An encoder's hollow shaft is screwed to a motor shaft. This part keeps the encoder's body from turning.

- Motor side: two M3 threads on a 70 mm circle, at 0° and 180°, in pads 6 mm high and 11 mm wide. The pad faces are the datum; the floor lies 6 mm in front.
- Encoder side: two M3 threads on a 46 mm circle, at 90° and 270°, in 8 mm feet less than 1 mm behind the datum. The encoder's body is 58 mm across.
- It sits in a round well of 86 mm. The 20 mm encoder shaft turns through its middle.
- The shaft may run out by 0.1 mm and shift along its axis. Side force on the encoder's bearings: at most 15 N.
- Stiffness against turning: 3,000 Nm/rad or more.
- Up to 105 °C; 3,000 a year.

The arm must be soft in three directions and stiff in one. A flat 0.5 mm sheet already gives along the axis. For sideways give, each screw has its own eye, joined to the plate by one leg 1.2 mm wide and 14.5 mm long. The motor-side legs are square to the encoder-side legs, so one pair bends for each direction across the shaft.

The roundings at its ends leave each leg a bending length L of about 13.9 mm. A pair then has a stiffness of 2 × 12EI/L³ ≈ 124 N/mm, or about 12 N at 0.1 mm. Turning loads the same legs end-on. They alone give nearly 6,000 Nm/rad, and the plate between them brings that to an estimated 4,000.

Stainless spring steel 301 takes the repeated bending. The part is laser cut flat with no bends, and the inner corners of the windows are rounded. So are the eight corners where the legs meet their eyes, to 1 mm, because the leg bends hardest there: 3Ewδ/L² ≈ 360 MPa at 0.1 mm. A sharp corner would raise that further, and the legs might crack. The outside is 84 mm, for the well, and the 24 mm bore clears the turning shaft by 2 mm.

The part in FreeCAD (millimetres):

```python
"""Torque arm. Two legs to the shield and two, square to them, to the encoder: stiff against turning, about 12 N for 0.1 across the shaft.
z = 0 is the face on the encoder's feet, 0.5 behind the pad faces; +Z points to the floor of the well."""

import math

import FreeCAD as App
import Part
from FreeCAD import Vector

CLEAR = {3: 3.4, 4: 4.5, 5: 5.5, 6: 6.6, 8: 9}
ARM_R = 35
ARM_T = 0.5
ARM_D, ARM_BORE, ARM_EYE_D, LEG_W, LEG_L = 84, 24, 7, 1.2, 18
ENCODER_R = 23
Z = Vector(0, 0, 1)


def outline(points):
    """A face through the points; a third number rounds that square corner."""
    corners = [Vector(p[0], p[1], 0) for p in points]
    ends, edges = [], []
    for i, (x, y, *radius) in enumerate(points):
        corner = corners[i]
        if radius:
            back = (corners[i - 1] - corner).normalize() * radius[0]
            ahead = (corners[(i + 1) % len(corners)] - corner).normalize() * radius[0]
            middle = corner + (back + ahead) * (1 - math.sqrt(0.5))
            edges.append(Part.Arc(corner + back, middle, corner + ahead).toShape())
            ends.append((corner + back, corner + ahead))
        else:
            ends.append((corner, corner))
    for i in range(len(ends)):
        edges.append(Part.makeLine(ends[i - 1][1], ends[i][0]))
    return Part.Face(Part.Wire(Part.sortEdges(edges)[0]))


def leg_window(inward, outward):
    """Frees one screw's eye from the torque arm, but for a slender leg along Y."""
    leg = LEG_W / 2
    window = outline([(-inward, -inward, 1.5), (outward, -inward, 1.5), (outward, LEG_L, 1.5), (leg, LEG_L, 1), (leg, 0), (-leg, 0), (-leg, LEG_L, 1), (-inward, LEG_L, 1.5)])
    eye = Part.makeCylinder(ARM_EYE_D / 2, ARM_T)
    eye.rotate(Vector(0, 0, 0), Z, 90)  # the seam goes into the leg
    room = window.extrude(Vector(0, 0, ARM_T)).cut(eye)
    # the two upright edges where the leg meets the eye: it bends hardest there
    roots = [e for e in room.Edges if abs(math.hypot(e.CenterOfMass.x, e.CenterOfMass.y) - ARM_EYE_D / 2) < 0.01]
    return room.makeFillet(1, roots)


arm = Part.makeCylinder(ARM_D / 2, ARM_T).cut(Part.makeCylinder(ARM_BORE / 2, ARM_T))
hole = Part.makeCylinder(CLEAR[3] / 2, ARM_T)
for r, turn, window in ((ARM_R, 0, leg_window(6.5, 12)), (ENCODER_R, 90, leg_window(5, 5))):
    for angle in (turn, turn + 180):
        rotation = App.Rotation(Z, angle)
        place = App.Placement(rotation.multVec(Vector(r, 0, 0)), rotation).toMatrix()
        arm = arm.cut(window.transformed(place)).cut(hole.transformed(place))

result = arm
Part.show(result)
```
